In a pinch valve, a moving nose squeezes a silicone tube against a fixed face. This part is that face, and it also closes the valve body's outer end.

- Aluminium body, bored 19 mm. At the outer end a lip, 4 mm thick, narrows the bore to 17 mm. Datum is the lip's outer face.
- The tube, 8 mm outside, crosses the bore with its axis 13 mm inside the datum. Open, it sits in a gap of 6.4 mm, centred on that axis.
- The nose pushes outwards, towards the lip, with up to 45 N.
- The part goes in from the inner end and must not drop back when the valve opens. It should end level with the body.
- Up to 65 °C, with traces of acid vapour. It mustn't cut the tube.
- 1,200 a year.

The thrust always points at the lip, so I let a shoulder take it and need no screw. A collar of 18.7 mm slides down the 19 mm bore and lands on the lip. The ring of contact is 48 mm², so 45 N presses with about 1 MPa.

Length follows from the gap: the face must stand 3.2 mm beyond the tube's axis, which is 9.8 mm inside the datum. Of that, 4 mm is the spigot through the lip and 5.8 mm the collar. The spigot is 17.08 mm in a 17 mm hole, and this light press keeps the part in place when the nose draws back.

Black acetal turns cleanly from bar and is kind to silicone. It stands traces of acid vapour, though strong acid would attack it. It grows more than aluminium when warm, by about 0.07 mm across the spigot at 65 °C, so the press tightens. But acetal creeps under that squeeze, and after long warm spells the press may be slack when cold. The tube, 8 mm in a gap of 6.4 mm, then still pushes the collar against the lip; with the tube out, check that the part hasn't slid back. The pinching face is flat, with a 0.3 mm chamfer round it.

The part in FreeCAD (millimetres):

```python
"""Anvil. Its pinching face is z = 0; the spigot's end, at z = 9.8, lies level with the lip's outer face, the brief's datum."""

import FreeCAD as App
import Part
from FreeCAD import Vector

DRIP_Y = 122  # the tube's axis; HEAD_Y is the body's inner end, on the same scale
HEAD_L = 53.5
HEAD_Y = 162.5
ANVIL_D = 17
HEAD_BORE = 19
HEAD_LIP = 4
OPEN_GAP = 6.4
TUBE_AT = HEAD_Y - DRIP_Y
NOSE_PLAY = 0.3  # the acetal nose gains 0.09 on its aluminium bore from 20 to 65 C
NOSE_D = HEAD_BORE - NOSE_PLAY
ANVIL_L = HEAD_L - TUBE_AT - OPEN_GAP / 2
ANVIL_PRESS = 0.08


def half(*corners):
    """Half the section of a round piece, as radius and height."""
    points = [Vector(x, 0, z) for x, z in corners]
    return Part.Face(Part.makePolygon(points + points[:1]))


collar, r, press = ANVIL_L - HEAD_LIP, NOSE_D / 2, (ANVIL_D + ANVIL_PRESS) / 2
section = half((0, 0), (r - 0.3, 0), (r, 0.3), (r, collar), (press, collar), (press, ANVIL_L - 0.3), (press - 0.3, ANVIL_L), (0, ANVIL_L))

result = section.revolve(Vector(0, 0, 0), Vector(0, 0, 1), 360)
Part.show(result)
```
